Two safety laser scanners, one at each end of a warehouse robot, must be held level, adjusted while running, and lifted out from above. Take the scanner's axis and foot as datum, x pointing into the robot: the body is 80 x 80 mm, weighs 0.8 kg and has M5 threads in its foot at (±20, ±20). The robot's shelf has its top 12 mm above the foot, with a bay open toward the robot's end, 98 mm wide and reaching x = 43, and an M4 thread at (15, ±56); the shelf itself starts at x = -14. Other parts begin at y = ±65, at x = 42 on top of the shelf, and 5 mm below the foot, under the scanner's outer edge. The protective field reaches 2.7 m, so a small tilt matters. Make 800 a year, all alike.

The scanner's foot is lower than the shelf, so it has to hang. A hat-shaped cradle, laser cut from 3 mm steel, bent and zinc plated, drops into the bay from above. Its walls are 43 mm from the axis inside and 46 mm outside, 3 mm clear of both scanner and bay.

The flanges float 2 mm above the shelf. Each has two tapped M4 holes for set screws, at x = -2 and 32, and between them a 4.5 mm hole for the clamp screw. The set screws stand on the shelf and set the height; the clamp screw draws the flange down between them, so it holds without upsetting the level. All are reached from above with the scanner running.

The set screws are 34 mm apart lengthwise. An eighth of a turn moves one by 0.09 mm, which shifts the beam by 7 mm at 2.7 m, fine enough for the field. The flanges end at y = ±63 and leave 2 mm to the neighbours. Four 5.5 mm holes take the scanner's screws from below before it goes in.

CAD program (build123d, mm):

```python
"""Scanner bracket. A cradle that hangs in a shelf's bay. With the covers above it off, it is levelled from above under power, or lifted out with its scanner."""

from build123d import *

SLOT_Z = 146
CASTER_H = 93
LID_T = 6
SHELF_T = 4
SHELF_Z = CASTER_H + LID_T  # the shelf's underside, above the floor
SHELF_TOP = SHELF_Z + SHELF_T
SCAN_PLANE = 67
SCAN_WINDOW = 24
SCANNER_SCREW = 40
SCANNER_Z = SLOT_Z + SCAN_WINDOW / 2 - SCAN_PLANE  # the scanner's foot, above the floor
CRADLE_X, CRADLE_Y, CRADLE_HALF_W, CRADLE_T, CRADLE_R, CRADLE_GAP = (-34, 38), 43, 63, 3, 3, 2  # the scanner's bracket; x points inward from its axis
JACK_X = (-2, 32)
JACK_Y = 56
CLEAR = {3: 3.4, 4: 4.5, 5: 5.5, 6: 6.6, 8: 9}  # clearance holes
SIDES = (-1, 1)  # left, right


def grid(at, dx, dy):
    """The corners of a hole pattern; a pitch of 0 gives a pair."""
    return [(at[0] + i * dx / 2, at[1] + j * dy / 2) for i in (SIDES if dx else (0,)) for j in (SIDES if dy else (0,))]


SCANNER_TAPS = grid((0, 0), SCANNER_SCREW, SCANNER_SCREW)
CRADLE_JACKS = [(x, s * JACK_Y) for x in JACK_X for s in SIDES]
CRADLE_HOLES = grid((sum(JACK_X) / 2, 0), 0, 2 * JACK_Y)


def bent(points, t, r):
    """The section of a strip of thickness t, bent with inner radius r along this centre line."""
    with BuildSketch() as section:
        with BuildLine():
            FilletPolyline(*points, radius=r + t / 2)
        trace(line_width=t)
    return section.sketch


CRADLE_H = SHELF_TOP + CRADLE_GAP + CRADLE_T - SCANNER_Z  # from the scanner's foot to the top of the flanges

t = CRADLE_T
half = [(CRADLE_Y + t / 2, -t / 2), (CRADLE_Y + t / 2, CRADLE_H - t / 2), (CRADLE_HALF_W, CRADLE_H - t / 2)]
with BuildPart() as bracket:
    with BuildSketch(Plane.YZ.offset(CRADLE_X[0])):
        add(bent([*[(-y, z) for y, z in reversed(half)], *half], t, CRADLE_R))
    extrude(amount=CRADLE_X[1] - CRADLE_X[0])
    with Locations(*SCANNER_TAPS):
        Hole(CLEAR[5] / 2)
    with Locations(*CRADLE_HOLES):
        Hole(CLEAR[4] / 2)
    with Locations(*CRADLE_JACKS):
        Hole(4 / 2)

result = bracket.part
```
